The torch lifter of a cutting machine has an open front and sides; its screw and columns need shielding from spatter and dust. 200 a year.

Datum: the carriage's front face, the lifter's middle, its lower edge.
- The lifter's back plate is 136 wide and 514 high. Its edges have M4 threads 6 in front of the carriage, at heights 30, 262 and 500.
- Fixed shelves, 134 wide, reach 127 forward. Their front corners are cut off 35 × 35. One closes the bottom.
- A flat lid closes the top, at height 514.
- A grease nipple on the moving nut comes to 123.5 forward, on the middle line. It is greased weekly at height 299, without taking the shield off.
- The flame torch rides up and down with the nut, in front of the shield. With the nipple at height 299, its valves and gas fittings stand from about 155 forward and reach up to height 259. Two M6 screws hold its holder to the torch bar.

The shield comes off forward for service. The carriage is 160 wide; stay within that.

A single wrap of sheet covers front and sides with no seam for dust. I use 1.5 mm DC01, laser-cut, folded and powder-coated.

Inside it is 136 wide, so it sits against the back plate's edges. Its front lies 128.5 from the carriage, 1.5 clear of the shelves. Four bends of 45 degrees follow the shelves' cut corners. They stiffen the tall panel and leave no square edge toward the torches. The folds are made from the edges inward, so that the finished sides do not foul the press.

Three 4.5 mm holes down each side meet the M4 threads. The flame torch has to come off first: its nearest valve knob stands 30 in front of the cover, which must travel 127 to clear the shelves. Lock off the machine and the plasma source, shut off the gas and let the torch cool. It hangs from its holder's two M6 screws, so hold it while you undo them, then set it aside with its hoses and leads on. With its own screws out, the cover then pulls straight forward. A 20 mm hole in the front, at height 299, lets a grease gun reach the nipple 5 mm behind the sheet; a push-in plug closes it otherwise. The cover is 514 high, from the bottom shelf's underside to the lid.

The part in FreeCAD (millimetres):

```python
"""Lifter cover.

The brief's datum lies at (0, -320, 767); forward is -Y and up is +Z.
"""

import math

import FreeCAD as App
import Part
from FreeCAD import Vector

UP = Vector(0, 0, 1)
RIGHT = Vector(1, 0, 0)
BACK = Vector(0, 1, 0)
CLEAR = {3: 3.4, 4: 4.5, 5: 5.5, 6: 6.6, 8: 9, 10: 11, 12: 13.5}
PLATE_HALF = 80
PLATE_FRONT = -320
LIFTER_HALF = 68
LIFTER_FRONT = -450
LIFTER_CHAMFER = 35
LIFTER_Z = (767, 1281)
SHEET = 1.5
LIFTER_COVER_Z = (797, 1029, 1267)
LIFTER_EDGE_Y = -326
LIFT_RANGE = [-190, 10]
LIFT_BUFFER = 15
FOOT_Z = (767, 787)
SLIDE_HEIGHT = 70
SLIDE_Z = FOOT_Z[1] + LIFT_BUFFER - LIFT_RANGE[0]
SLIDE_TOP = SLIDE_Z + SLIDE_HEIGHT
NUT_FLANGE = 8
GREASE_PORT = Vector(0, LIFTER_FRONT, SLIDE_TOP + NUT_FLANGE / 2)
GREASE_PORT_D = 20


def outline(corners):
    """A face through corners (point, radius), sharp where the radius is 0."""
    rounds = []
    for i, (point, radius) in enumerate(corners):
        if not radius:
            rounds.append((point, None, point))
            continue
        to_last = (corners[i - 1][0] - point).normalize()
        to_next = (corners[(i + 1) % len(corners)][0] - point).normalize()
        half_angle = to_last.getAngle(to_next) / 2
        setback = radius / math.tan(half_angle)
        middle = (to_last + to_next).normalize() * (radius / math.sin(half_angle) - radius)
        rounds.append((point + to_last * setback, point + middle, point + to_next * setback))

    edges = []
    for (start, middle, end), following in zip(rounds, rounds[1:] + rounds[:1]):
        if middle is not None:
            edges.append(Part.Arc(start, middle, end).toShape())
        edges.append(Part.LineSegment(end, following[0]).toShape())
    return Part.Face(Part.Wire(edges))


def bent(path, t, radius):
    """The section of a sheet bent along a path, the metal lying to its left."""
    ways = [(b - a).normalize() for a, b in zip(path, path[1:])]
    near, far = [], []
    for point, before, after in zip(path, ways[:1] + ways, ways + ways[-1:]):
        step = UP.cross(before + after) * (t / (1 + before.dot(after)))
        turn = before.cross(after).z
        radii = (0, 0) if abs(turn) < 1e-9 else (radius + t, radius) if turn > 0 else (radius, radius + t)
        near.append((point, radii[0]))
        far.append((point + step, radii[1]))
    return near + far[::-1]


def drill(shape, d, starts, way, depth):
    return shape.cut([Part.makeCylinder(d / 2, depth, start, way) for start in starts])


def lifter_skin():
    half = LIFTER_HALF + SHEET
    side = [(half - LIFTER_CHAMFER, LIFTER_FRONT), (half, LIFTER_FRONT + LIFTER_CHAMFER), (half, PLATE_FRONT)]
    return [Vector(x, y, LIFTER_Z[0]) for x, y in [(-x, y) for x, y in reversed(side)] + side]


cover = outline(bent(lifter_skin(), SHEET, 2)).extrude(UP * (LIFTER_Z[1] - LIFTER_Z[0]))
cover = drill(cover, CLEAR[4], [Vector(-PLATE_HALF, LIFTER_EDGE_Y, z) for z in LIFTER_COVER_Z], RIGHT, 2 * PLATE_HALF)
cover = drill(cover, GREASE_PORT_D, [GREASE_PORT], BACK, SHEET)

result = cover
Part.show(result)
```
